This piece joins a wall fitting to one inlet of a wall-hung mixer and corrects the pipe spacing. The inlets are 150 mm apart and the female G1/2 fittings 140 to 160 mm, so each piece must shift its end 5 mm sideways. Fittings lie 0 to 8 mm behind the tiles.

Take the mixer-side end face as datum. It seals on a flat gasket, 24 mm outside and 16 mm inside. A G3/4 nut covers the first 8.6 mm behind it. A cover plate's 7 mm long G3/4 hub runs between 9 and 25 mm behind it.

Closed on the wall, the plate leaves a space 43 mm across, centred on the G3/4 axis, and 15.5 mm deep. It must still close with our piece standing 9 mm off the wall.

Fitters turn it with a spanner. Worst bending at the wall is 22 N·m. Water: 80 °C, 10 bar, 25 bar proof. 40,000 a year.

Two parallel threaded ends, 7.5 mm out of line, give the 5 mm shift with 5.6 mm of height still to set. A straight bar would waste metal on that shape, so it is hot forged in CW617N brass and both ends are turned.

The crank is 5.5 mm thick. Standing 9 mm off the wall it reaches 14.5 mm, inside the 15.5 mm space, and it sweeps 42 mm. Its sides are 27 mm apart for the spanner, with 3 degrees of draft.

The G1/2 end is 20 mm long, so a fitting 8 mm deep still holds at least five turns once the angle is set. The G3/4 end is 26 mm long, for both nut and hub.

The 14.5 and 16 mm bores meet inside the crank in a lens of about 73 mm², with 2 mm webs closing their ends. The weakest section is the G1/2 relief, 18.4 mm over a 14.5 mm bore: 22,000 / 376 mm³ = 59 MPa if one union takes the whole moment.

The model, in CadQuery:

```python
"""Union.

z runs out from the wall, drawn 2.5 mm behind the crank. The mixer-side end face, the datum, is at z = 34; the G3/4 axis is x = y = 0.
"""

import math

import cadquery as cq

G12 = (20.955, 1.814)  # G1/2, ISO 228: wall fitting
G34 = (26.441, 1.814)  # G3/4, ISO 228: nut and cover plate's hub
PIPE_RELIEF = 3.15
LEAD_IN = 0.6
UNION_END = 34
OFFSET, CRANK_BACK, CRANK_T, CRANK_AF, FORGE_DRAFT = 7.5, 2.5, 5.5, 27, 3  # the cover plate closes on the wall with the crank 0 to 10 off it
WALL_END_L, WALL_BORE, UNION_BORE, UNION_WEB = 20, 14.5, 16, 2  # leaves over 15 of full G1/2 thread
WALL_END, CRANK_FRONT = CRANK_BACK - WALL_END_L, CRANK_BACK + CRANK_T


def bore(d, start, end):
    return cq.Workplane("XY", origin=(0, 0, start)).circle(d / 2).extrude(end - start)


def root(size):
    """Diameter of the run-out groove behind an outside thread."""
    return round(size[0] - 1.4 * size[1], 1)


def stud(size, shoulder, tip, relief):
    """An outside thread with its run-out groove and lead-in."""
    way = math.copysign(1, tip - shoulder)
    r, neck, lead = size[0] / 2, root(size) / 2, round(LEAD_IN * size[1], 1)
    return (
        cq.Workplane("XZ")
        .polyline([
            (0, shoulder), (neck, shoulder), (neck, shoulder + way * relief), (r, shoulder + way * relief),
            (r, tip - way * lead), (r - lead, tip), (0, tip),
        ])
        .close()
        .revolve(360, (0, 0), (0, 1))
    )


def union_crank(stock=0):
    """The forged crank between the union's two ends, which takes a spanner."""
    return (
        cq.Workplane("XY", origin=(0, 0, CRANK_FRONT + stock))
        .center(0, -OFFSET / 2)
        .slot2D(OFFSET + CRANK_AF, CRANK_AF, 90)
        .extrude(-CRANK_T - 2 * stock, taper=FORGE_DRAFT)
    )


wall_end = stud(G12, CRANK_BACK, WALL_END, PIPE_RELIEF)
union = (
    union_crank()
    .union(stud(G34, CRANK_FRONT, UNION_END, PIPE_RELIEF))
    .union(wall_end.translate((0, -OFFSET, 0)))
    .cut(bore(UNION_BORE, CRANK_BACK + UNION_WEB, UNION_END))
    .cut(bore(WALL_BORE, WALL_END, CRANK_FRONT - UNION_WEB).translate((0, -OFFSET, 0)))
)

result = union
```
